- Guide that turns warm air forward along the side of a shaker's heated chamber. One stands at each end of the rear wall.
- Positions: x outward from the machine's centre line, y forward from the wall's face, z above the bench.
- Air arrives sideways along the wall, from an outlet that ends at x = 234. The outlet is 23 mm deep there and spans z = 243 to 332. The stream spreads once it is free.
- Fixing points: M4 threads in the wall at x = 232, z = 172 and 337.
- Room: the chamber's side lining is at x = 312.6 and must pass the guide when it is lowered in. A floor flange reaches up to z = 136.6. On the left, a magnet inside the hood swings past the guide at x = 311 as the hood opens.
- The tray circles up to x = 241 and to within 35 mm of the wall.
- Load: moving air only. Up to 65 °C, wiped with 70% ethanol.
- Two in each machine, 800 a year.

Air that runs along the rear wall has to leave it heading forward, with little room beside the lining.

A curved sheet does this: 1.52 mm aluminium, laser-cut, rolled and powder coated. Only air loads it, so thin sheet is enough, and rolling needs no shaped tool.

The curve has a 65 mm outside radius and turns through 80°. It starts flat on the wall, so the stream meets no more than the sheet's 1.5 mm edge, and ends about 54 mm out from it. That is more than twice the outlet's 23 mm depth. The tip stops 3.6 mm short of the lining, which can still be lowered past it. The hood's magnet passes the left wing's tip with 2 mm to spare. The tray stays more than 30 mm away.

The wing is 235 mm high, from z = 137 to 372, and catches air that spreads above and below the outlet.

A 25 mm flat takes the two screws clear of the bend. The holes lie evenly about mid-height, so the same piece turned end over end fits the other side.

The part in build123d (millimetres):

```python
"""Air wing. The right one; the wall lies at y = 0 and forward is -y. z = 0 is the wing's mid-height, 254.5 above the bench."""

from math import cos, radians, sin
from build123d import *

THIN = 1.52
M4_CLEAR = 4.5
WING_X = 220
WING_FLAT = 25
WING_R = 65
WING_ANGLE = 80
WING_H = 235
WING_SCREW = (232, 82.5)
CUT = Mode.SUBTRACT
COMMON = Mode.INTERSECT
SIDES = (-1, 1)


def polar(radius, *angles):
    return [(radius * cos(radians(a)), radius * sin(radians(a))) for a in angles]


def outline(*corners):
    """A polygon; a third number at a corner is its radius."""
    with BuildSketch() as s:
        Polygon(*[c[:2] for c in corners], align=None)
        for x, y, radius in [c for c in corners if c[2:]]:
            fillet(s.vertices().sort_by_distance((x, y, 0))[0], radius)
    return s.sketch


def between(x0, y0, x1, y1):
    return outline((x0, y0), (x1, y0), (x1, y1), (x0, y1))


def holes(plane, points, d, depth=8):
    with Locations(plane), Locations(*points):
        Hole(d / 2, depth)


start = WING_X + WING_FLAT
with BuildPart() as p:
    with BuildSketch():
        with Locations((start, -WING_R)):
            Circle(WING_R)
            Circle(WING_R - THIN, mode=CUT)
            Polygon((0, 0), *polar(2 * WING_R, 90 - WING_ANGLE, 90), align=None, mode=COMMON)
        add(between(WING_X, -THIN, start, 0))
    extrude(amount=WING_H / 2, both=True)
    holes(Plane.XZ, [(WING_SCREW[0], s * WING_SCREW[1]) for s in SIDES], M4_CLEAR)

result = p.part
```
